Slim struts steady the soft hull of an indoor blimp above its gondola. This part joins the lower end of one strut to a plywood deck, at four places per craft, 40 a year.

The datum is the centre of a rectangular hole in the deck's top face. The hole is 6.2 × 3.2 mm and goes through 3 mm of wood.

- The strut is 3 × 2 mm, with its 3 mm side parallel to the hole's long side.
- It leans 32° from upright, square to that long side. The centre of its end is 3 mm above the datum.
- The hole's direction sets where the strut points, so the part must not turn in it.
- An upright wall stands 6 mm from the datum, behind the strut.
- The hull pushes the strut's far end, 150 mm away, sideways with 0.1 N.
- No jig should be needed at assembly.

The part has to pass on an angle: from the hole to the strut, without a jig. Both joints are therefore flat-sided. It is printed in PA12 powder, which gives the slanted socket directly.

A 6 × 3 mm peg fills the deck's 3 mm thickness with 0.2 mm of play, and its lower edges are chamfered 0.3 mm to find the hole. Above it a disc 9 mm across and 1.6 mm thick sits on the wood. Its 4.5 mm radius leaves 1.5 mm to the wall.

The socket is 3.2 × 2.2 mm, leans 32° and holds 7 mm of the strut in walls of 1.1 mm. The side load makes 0.1 × 150 = 15 N·mm at the socket. Spread over about two thirds of the depth, that is a pair of forces near 3 N, which the walls and glue take. A closed floor stops the strut at the right height, and a 0.3 mm chamfer leads it in.

CAD program (CadQuery, mm):

```python
"""Strut shoe. Its flat peg takes the strut's sweep from the deck"""

import math

import cadquery as cq

PLY = 3
KEY_PLAY = 0.2
STRUT = (3, 2)
STRUT_LEAN = 32
SOCKET_WALL, SOCKET_DEPTH, LEAD_IN = 1.1, 7, 0.3
SHOE_D, SHOE_T, SHOE_RISE, PEG = 9, 1.6, 3, (6, 3)
LEAN = math.radians(STRUT_LEAN)
SHOE_SOCKET = cq.Plane(
    origin=(0, 0, SHOE_RISE), xDir=(1, 0, 0), normal=(0, math.sin(LEAN), math.cos(LEAN))
)


def with_socket(base, place, floor):
    """A base with a flat socket, which clocks the strut and stops it at place."""
    bore = [size + KEY_PLAY for size in STRUT]
    sleeve = (
        cq.Workplane(place)
        .workplane(offset=-floor)
        .rect(*bore)
        .offset2D(SOCKET_WALL)
        .extrude(floor + SOCKET_DEPTH)
    )
    pocket = cq.Workplane(place).rect(*bore).extrude(SOCKET_DEPTH)
    part = base.union(sleeve).cut(pocket)
    top = place.toWorldCoords((0, 0, SOCKET_DEPTH)).toTuple()
    mouth = part.faces(cq.selectors.NearestToPointSelector(top)).val()
    return part.newObject(mouth.innerWires()[0].Edges()).chamfer(LEAD_IN)


peg = (
    cq.Workplane("XY", origin=(0, 0, -PLY))
    .box(*PEG, PLY, centered=(True, True, False))
    .edges("<Z")
    .chamfer(LEAD_IN)
)
shoe = cq.Workplane("XY").circle(SHOE_D / 2).extrude(SHOE_T).union(peg)

result = with_socket(shoe, SHOE_SOCKET, SHOE_T)
```
